- Sets a wafer box on a load port's three pins. Origin: underside, below the wafer axis; y rearward.
- Pins 12 across, at (±115, -80) and (0, 120), or an inner set up to 30 nearer the axis. They need radial 90 degree grooves, apex at z 14.
- Port clamp: opening 40 x 24 at (0, -35).
- Box floor: z 26 at the axis, rising 1 degree to the rear. Rails, 7 deep and 3.75 over each edge, take two wedges from behind: |x| 43 to 97 at y -47, 37 to 103 at y 23, inner edge 2.5 to 4.6 thick, outer 2.0 to 3.9. Stops at y -47.
- Forks at (0, -101) and (0, 0), gap 2.94 at mid-height, fix it sideways without play.
- Lug at y 62, 12 wide, 3 deep.
- Full box 8.6 kg. Washed at 70 °C and must drain. Unclips by hand.
- 100,000 a year.

The pins decide where the wafers stand, so this piece must be flat and locate without side play. It is a ribbed tray of PC: a 3 mm floor, a rim 13 mm high and 2.2 mm ribs. Injection moulding suits the volume, and cores that rise through windows form the feet and the catch without slides.

The three grooves are hollow roofs with 2.5 mm walls. Each is 54 mm long and runs 14 mm past the outer pin, so it also takes the inner one. A post over each groove bears on the box floor and carries the weight straight down.

Two keels, 3 mm thick where the forks pinch them, take out the side play; cross walls brace them. A level pawl, about 50 mm long and 2.5 mm thick, snaps ahead of the lug. A thumb tab frees it. The pawl needs 0.2 mm to drop in, so that much play stays fore and aft. Every closed cell has a 6 mm drain.

The model, in FreeCAD:

```python
"""Bottom plate. FOUP base: origin on its underside, under the wafers' axis."""

from math import atan2, degrees, radians, tan

import FreeCAD as App
import Part
from FreeCAD import Vector

DRAFT, RIB_DRAFT = 1, 0.6
THIN, BLEND = 2, 1  # light walls; inside corners
MID_Z, DATUM = 166, 166.5  # the door's centre over this plate's underside, and over the coupling pins' feet
PINS, APEX = [(-115, -80), (115, -80), (0, 120)], 14.5  # FOUP base, SEMI E57
HALF_H = 140
BACK_Y = 174
RAIL_Y, INNER_X, OUTER_X = (-47, 23), (43, 37), (97, 103)
RAIL_H = 7
FOOT_T = 2.6
STOP_X = (52, 86)
LUG_Y = 62
LUG_L = 8
LUG_H = 3
LUG_LEAN = tan(radians(10))
CATCH = 2.5  # how far the pawl's barb overlaps the lug
TONGUE_Z, TONGUE_W, TONGUE_T = 3.75, 14, 2.5
KEEL_Y = (-101, 0)
KEEL_L = 14
KEEL_T = 3
PLATE, PLATE_R = [(142, -112), (142, -10), (112, 60), (45, 145)], 15
PLATE_T, PLATE_RIM, PLATE_RIB, PLATE_RIB_X, PLATE_RIB_Y = 3, 13, 2.2, 26, (-59, 74)
VEE_L, VEE_OVER = 54, 14  # a groove takes the outer and the inner pin: its length, and how far it runs past the outer
HOLD_DOWN, HOLD_DOWN_Y = (40, 24, 4), -35
DRAINS, DRAIN_D = [(0, -75), (60, -90), (50, 95), (19, 82)], 6
PEDESTAL_H = MID_Z - HALF_H - FOOT_T
PAWL_Y, PAWL_GAP, THUMB_Y, PAWL_WINDOW = 12, 0.2, 48, (20, 57)
X, Y, Z = Vector(1, 0, 0), Vector(0, 1, 0), Vector(0, 0, 1)
SLOPE = App.Rotation(X, -DRAFT)  # roof and floor close in toward the back
ROOF = App.Placement(Vector(0, 0, HALF_H), SLOPE)
UNDERSIDE = App.Placement(Vector(0, 0, 0), App.Rotation(Y, 180)) * ROOF


def drafted(x0, x1, y0, y1, z0, z1, angle=DRAFT):
    """A block from a rectangle at z0 up or down to z1: at a positive angle it narrows as it leaves z0."""
    inset = abs(z1 - z0) * tan(radians(angle))
    low, high = (x0, x1, y0, y1), (x0 + inset, x1 - inset, y0 + inset, y1 - inset)
    if z1 < z0:
        low, high = high, low
    # a wedge tapers along its y axis, so it is made lying down
    wedge = Part.makeWedge(low[0], min(z0, z1), -low[3], -high[3], high[0],
                           low[1], max(z0, z1), -low[2], -high[2], high[1])
    return wedge.rotated(Vector(0, 0, 0), X, 90)


def symmetric(x0, x1, *sizes):
    """A drafted block and its mirror image."""
    return [drafted(x0, x1, *sizes), drafted(-x1, -x0, *sizes)]


def side(a, b):
    """The unit normal to the right of the way from a to b."""
    return (b - a).cross(Z).normalize()


def rounded(centres, radius, z0, z1, angle=DRAFT):
    """A drafted block with round corners, given by their centres, counterclockwise, and their radius at z0."""
    ends = [(radius, z0), (radius - abs(z1 - z0) * tan(radians(angle)), z1)]
    faces = []
    for i, centre in enumerate(centres):
        following = centres[(i + 1) % len(centres)]
        before, after = side(centres[i - 1], centre), side(centre, following)
        start, a, b = [[c + n * r + Z * z for r, z in ends]
                       for c, n in ((centre, before), (centre, after), (following, after))]
        faces.append(Part.makeLine(*start).revolve(centre, Z, degrees(before.getAngle(after))))
        faces.append(Part.Face(Part.makePolygon([a[0], b[0], b[1], a[1], a[0]])))
    walls = list(faces)
    for r, z in ends:
        outline = [e for f in walls for e in f.Edges if abs(e.CenterOfMass.z - z) < 0.01]
        faces.append(Part.Face(Part.Wire(outline)))
    skin = Part.makeCompound(faces)
    skin.sewShape()
    return Part.Solid(skin)


def slot(length, width, z):
    """The outline of a slot along x, given by its overall size."""
    r = width / 2
    x = length / 2 - r
    curves = [
        Part.LineSegment(Vector(-x, -r, z), Vector(x, -r, z)),
        Part.Arc(Vector(x, -r, z), Vector(x + r, 0, z), Vector(x, r, z)),
        Part.LineSegment(Vector(x, r, z), Vector(-x, r, z)),
        Part.Arc(Vector(-x, r, z), Vector(-x - r, 0, z), Vector(-x, -r, z)),
    ]
    return Part.Wire([c.toShape() for c in curves])


def over(place):
    """The room on the upper side of a placement's XY plane."""
    return Part.makeBox(400, 400, 100, Vector(-200, -200, 0)).transformed(place.toMatrix())


def feet():
    """The two wedges that slide into the box's rails from behind, up to the stops."""
    front, rear = RAIL_Y
    points = [(INNER_X[0], front), (OUTER_X[0], front), (OUTER_X[1], rear), (INNER_X[1], rear), (INNER_X[0], front)]
    foot = Part.Face(Part.makePolygon([Vector(x, y, 0) for x, y in points])).extrude(Vector(0, 0, RAIL_H))
    top = App.Placement(Vector(INNER_X[1], front, FOOT_T),
                        App.Rotation(X, DRAFT + RIB_DRAFT) * App.Rotation(Y, RIB_DRAFT))
    foot = foot.cut(over(top))
    return [foot, foot.mirror(Vector(0, 0, 0), X)]


def tongue(root, end, gap):
    """A spring catch that lies along the box floor. Its barb climbs the lug and drops in a gap ahead of it."""
    face = [(LUG_Y - gap + z * LUG_LEAN, z) for z in (LUG_H - CATCH, TONGUE_Z)]
    points = [(root, TONGUE_Z), (LUG_Y - LUG_L, TONGUE_Z), (LUG_Y - 2, LUG_H - CATCH), *face,
              (end, TONGUE_Z), (end, TONGUE_Z + TONGUE_T), (root, TONGUE_Z + TONGUE_T), (root, TONGUE_Z)]
    profile = Part.makePolygon([Vector(-TONGUE_W / 2, y, z) for y, z in points])
    return Part.Face(profile).extrude(Vector(TONGUE_W, 0, 0))


def plate_windows():
    """The cored room under each foot of the bottom plate, and the windows under its two toes."""
    front, rear = RAIL_Y
    patches = [
        (INNER_X[1] - 2, STOP_X[0] - 2, front - 1, rear + 1),
        (*STOP_X, front + 2, rear - 2),
        (STOP_X[1] + 2, OUTER_X[1] + 2, front - 1, rear + 1),
    ]
    return [s for patch in patches for s in symmetric(*patch, 0, PEDESTAL_H)]


def under_pawl():
    """The window in the bottom plate, and the room above it up to the pawl."""
    (width, length), height = PAWL_WINDOW, MID_Z - HALF_H - TONGUE_Z - 1
    return drafted(-width / 2, width / 2, PAWL_Y, PAWL_Y + length, height, 0, -3 * DRAFT)


floor = App.Placement(Vector(0, 0, MID_Z), App.Rotation()) * UNDERSIDE
apex = APEX + MID_Z - DATUM
pins = [App.Placement(Vector(x, y, 0), App.Rotation(Z, degrees(atan2(y, x)))) for x, y in PINS]
vees = [place * App.Placement(Vector(VEE_OVER - VEE_L / 2, 0, 0), App.Rotation()) for place in pins]

# Ribbed tray
corners = [Vector(x, y, 0) for x, y in PLATE] + [Vector(-x, y, 0) for x, y in reversed(PLATE)]
centres = []
for i, corner in enumerate(corners):
    a, b = side(corners[i - 1], corner), side(corner, corners[(i + 1) % len(corners)])
    centres.append(corner - (a + b) * (PLATE_R / (1 + a.dot(b))))
p = rounded(centres, PLATE_R, 0, PLATE_RIM)
ribs = [drafted(-PLATE[0][0], PLATE[0][0], y - PLATE_RIB / 2, y + PLATE_RIB / 2, PLATE_RIM, PLATE_T, -RIB_DRAFT)
        for y in PLATE_RIB_Y]
ribs += [drafted(x - PLATE_RIB / 2, x + PLATE_RIB / 2, -BACK_Y, BACK_Y, PLATE_RIM, PLATE_T, -RIB_DRAFT)
         for x in (-PLATE_RIB_X, PLATE_RIB_X)]
cells = rounded(centres, PLATE_R - PLATE_RIB, PLATE_RIM, PLATE_T, RIB_DRAFT).cut(ribs)
p = p.cut([cell.makeFillet(BLEND, [e for e in cell.Edges if e.CenterOfMass.z < PLATE_T + 0.01])
           for cell in cells.Solids])

# Three 90 degree grooves, each under a post that bears on the shell
post = drafted(-6, 6, -PLATE_T / 2, PLATE_T / 2, apex, 3 * apex)
posts = [post.transformed(place.toMatrix()).common(over(floor)) for place in pins]
walls, grooves = [], []
for wall, height, solids in ((3.5, apex + 2, walls), (0, apex - 0.5, grooves)):
    outlines = [slot(VEE_L + 1.5 * wall - z / 10, 2 * (apex + wall - z), z) for z in (0, height)]
    vee = Part.makeLoft(outlines, True, True)
    solids.extend(vee.transformed(place.toMatrix()) for place in vees)
p = p.multiFuse(posts + walls).removeSplitter().cut(grooves)

# Two pedestals with the feet for the shell's rails
pedestals = symmetric(STOP_X[0] - 3, STOP_X[1] + 3, *RAIL_Y, PEDESTAL_H, 0, -RIB_DRAFT)
p = p.multiFuse(pedestals).removeSplitter().cut(plate_windows())
p = p.multiFuse([foot.transformed(floor.toMatrix()) for foot in feet()]).removeSplitter()

# Two keels, each braced by a cross wall, set the shell true over the grooves
for y in KEEL_Y:
    top = floor.multVec(Vector(0, y, TONGUE_Z)).z
    ends = [Vector(0, y + 1 - KEEL_L / 2, 0), Vector(0, y + PAWL_Y - KEEL_T, 0)]  # the rear one is inside the cross wall
    keel = rounded(ends, KEEL_T / 2, top, 1, -DRAFT)
    brace = drafted(-TONGUE_W / 2 - 1, TONGUE_W / 2 + 1, y + KEEL_L / 2 + 1, y + PAWL_Y, top, 1, -DRAFT)
    p = p.fuse(keel.fuse(brace).removeSplitter()).removeSplitter()

# The pawl springs from the rear cross wall. A thumb frees it by pushing its tab forward
p = p.cut(under_pawl())
pawl = tongue(PAWL_Y - 2, LUG_Y + 2, PAWL_GAP).transformed(floor.toMatrix())
tab = drafted(1 - TONGUE_W / 2, TONGUE_W / 2 - 1, THUMB_Y - TONGUE_T / 2, THUMB_Y + TONGUE_T / 2,
              THIN, floor.Base.z - TONGUE_Z, -RIB_DRAFT)
p = p.multiFuse([pawl, tab]).removeSplitter()

# The hold-down opening, and a drain for each closed cell
drain_r = DRAIN_D / 2
openings = [Part.makeCone(drain_r, drain_r + PLATE_T * tan(radians(DRAFT)), PLATE_T, Vector(x, y, 0))
            for x, y in sorted({(s * x, y) for x, y in DRAINS for s in (-1, 1)})]
length, width, radius = HOLD_DOWN
dx, dy = length / 2 - radius, width / 2 - radius
openings.append(rounded([Vector(x, HOLD_DOWN_Y + y, 0) for x, y in ((-dx, -dy), (dx, -dy), (dx, dy), (-dx, dy))],
                        radius, 0, PLATE_T, -DRAFT))
p = p.cut(openings)

result = p.removeSplitter()
Part.show(result)
```
